At the top of each leg of a motion platform, a fork spins on the end of the rod, and this piece holds the bearings between them. With the lower face of the bearings as datum, two 32 mm bearings stand 18 mm high with a 0.5 mm shim on top, 35 mm across. The fork comes down on them with an M36 × 1 spigot that ends 18.5 mm up; its 50 mm round shoulder is 29 mm up. The rod's 30 mm collar lies 4 mm below the datum, with a 20 mm neck rising from it, and doesn't turn with the fork. The leg pushes and pulls with 4.5 kN. Plan for 240 a year, used indoors.

When the leg pulls, the bearings hang on this housing, so it needs a lip under them. There is only 4 mm above the rod's collar. A 3 mm lip leaves 1 mm of air, and in shear it sees 4,500 / (π × 32 × 3) = 15 MPa. Its 27 mm hole lets the neck through and still leaves 2.5 mm of land under the outer ring.

I turn it from C45 and plate it. Bearing seat, relief and M36 thread are cut in one chucking, so the fork runs true to the rod. The seat stops 0.5 mm below the top of the bearings, and the relief above is wide enough for the shim, so the spigot nips the outer rings through it.

The outside is 50 mm, flush with the fork, and leaves 6.8 mm of wall at the relief. A round housing gives a wrench no hold, so two 4 mm holes in the lower face take a pin spanner.

CAD program (build123d, mm):

```python
"""Spin housing. The lower face of the bearings lies on z = -62."""

import math
from build123d import *

LEAD_IN, BREAK = 0.5, 0.3  # chamfers
RELIEF = 2
UPPER_FORK_D = 50
UPPER_FORK_H = 33
SPIN_H = 32
SPIN = (15, 32, 9)
SPIN_HOLES, SPIN_HOLE_D, SPIN_HOLE_DEPTH = 41, 4, 5  # for a pin spanner
SPIN_LIP = 3
SPIN_SHOULDER = 27
SPIN_THREAD = 36
SPIN_BOTTOM = -UPPER_FORK_H - SPIN_H
SPIN_Z = SPIN_BOTTOM + SPIN_LIP
SPIN_TOP = SPIN_Z + 2 * SPIN[2]
HIGH = (Align.CENTER, Align.CENTER, Align.MAX)


def polar(radius, angle):
    return radius * math.cos(math.radians(angle)), radius * math.sin(math.radians(angle))


def ring(diameter, count, start=0, centre=(0, 0)):
    """Points spaced evenly on a bolt circle."""
    return [(centre[0] + x, centre[1] + y) for x, y in (polar(diameter / 2, start + 360 * k / count) for k in range(count))]


def outline(section):
    """The points (radius, z) of a half section whose corners are (diameter, z) or (diameter, z, chamfer)."""
    points, plain = [], [(c[0] / 2, c[1]) for c in section]
    for k, corner in enumerate(section):
        here = plain[k]
        for other in (plain[k - 1], plain[(k + 1) % len(plain)]) if len(corner) > 2 else ():
            share = corner[2] / math.dist(here, other)
            points.append((here[0] + (other[0] - here[0]) * share, here[1] + (other[1] - here[1]) * share))
        if len(corner) == 2:
            points.append(here)
    return points


def half_section(section):
    """The sketch of a turned piece, to be revolved about z."""
    with BuildSketch(Plane.XZ) as sketch:
        Polygon(*outline(section), align=None)
    return sketch.sketch.faces()[0]


def at_height(z, points, up=True):
    """Places for holes that enter a face at height z, from above or from below."""
    return [Location((x, y, z), (0 if up else 180, 0, 0)) for x, y in points]


def drilled(diameter, depth):
    Cylinder(diameter / 2, depth, align=HIGH, mode=Mode.SUBTRACT)


SPIN_SECTION = [(SPIN_SHOULDER, SPIN_BOTTOM), (UPPER_FORK_D, SPIN_BOTTOM, LEAD_IN), (UPPER_FORK_D, -UPPER_FORK_H, LEAD_IN), (SPIN_THREAD, -UPPER_FORK_H, BREAK), (SPIN_THREAD, SPIN_TOP + RELIEF - 0.5),
                (SPIN_THREAD + 0.4, SPIN_TOP + RELIEF - 0.5), (SPIN_THREAD + 0.4, SPIN_TOP - 0.5), (SPIN[1], SPIN_TOP - 0.5, LEAD_IN), (SPIN[1], SPIN_Z), (SPIN_SHOULDER, SPIN_Z)]

with BuildPart() as housing:
    revolve(half_section(SPIN_SECTION), Axis.Z)
    with Locations(*at_height(SPIN_BOTTOM, ring(SPIN_HOLES, 2), up=False)):
        drilled(SPIN_HOLE_D, SPIN_HOLE_DEPTH)

result = housing.part
```
